Two steel plates, each 4.5 mm thick, form the joint of a pair of pliers, and this pin holds them together: the upper plate must turn freely on it, while the lower one is fixed to it. Measured from the joint face at z = 0, the upper plate has a 10 mm bore, its top edge broken by 0.3 mm, and a 13 mm seat from z = 2.9 to 4.5; the lower has an 8 mm hole, broken by 0.3 mm at the joint face and countersunk at 90 degrees to 11 mm at z = -4.5; the plates touch on a face 14.5 mm across. It carries up to 4,300 N across its axis, must lie flush on both sides, should let the jaw tips, 72 mm away, shift no more than 0.2 mm sideways, and is needed 100,000 times a year in an oiled joint.

Free turning and little wobble pull against each other, so the shoulder sets the play. It is 2.93 mm long in a 2.9 mm bore. That 0.03 mm, over the 13.4 mm between opposite contact points, shifts the tips 0.16 mm each way; grinding errors of 0.01 mm on each part can take it to 0.27 mm, so loose pairs must be sorted out.

Shoulder and head are 9.95 and 12.95 mm, 0.05 mm under their bores. Both carry the load, on about 42 mm², at about 100 MPa. The 8 mm tail sees 85 MPa in shear.

I cold head it from 23MnB4 boron steel, then harden the journal to 35 HRC and grind it. The tail stays soft and is spun out to fill the countersink, which pulls the shoulder down on the lower plate. The inside corners have R0.3 and clear the broken edges of the holes.

The model, in CadQuery:

```python
"""Rivet. The moving half turns on both the shoulder and the rim of the head. As set, the tail fills the countersink."""

import cadquery as cq

HEAD_T = 9
CHEEK = HEAD_T / 2
SEAT_D = 13
SEAT_DEPTH, BORE_D, TAIL_D, SINK_D = 1.6, 10, 8, 11
PLAY, END_PLAY = 0.05, 0.03  # on the diameters, and under the head between faces ground within 0.01
RIVET_FILLET, RIVET_CHAMFER = 0.3, 0.3  # each inside corner of rivet and seat faces a chamfer
tail = None

under, shoulder, head = CHEEK - SEAT_DEPTH + END_PLAY, (BORE_D - PLAY) / 2, (SEAT_D - PLAY) / 2
tail = tail or [(0, -CHEEK), (SINK_D / 2, -CHEEK), (TAIL_D / 2, (SINK_D - TAIL_D) / 2 - CHEEK), (TAIL_D / 2, 0)]
profile = cq.Sketch().polygon(
    [*tail, (shoulder, 0), (shoulder, under), (head, under), (head, CHEEK), (0, CHEEK), tail[0]]
)
for x, z in (tail[-1], (shoulder, under)):
    profile = profile.vertices(cq.selectors.NearestToPointSelector((x, z, 0))).fillet(RIVET_FILLET).reset()
profile = profile.vertices(cq.selectors.NearestToPointSelector((head, under, 0))).chamfer(RIVET_CHAMFER).reset()

rivet = cq.Workplane("XZ").placeSketch(profile).revolve(360, (0, 0, 0), (0, 1, 0))

result = rivet
```
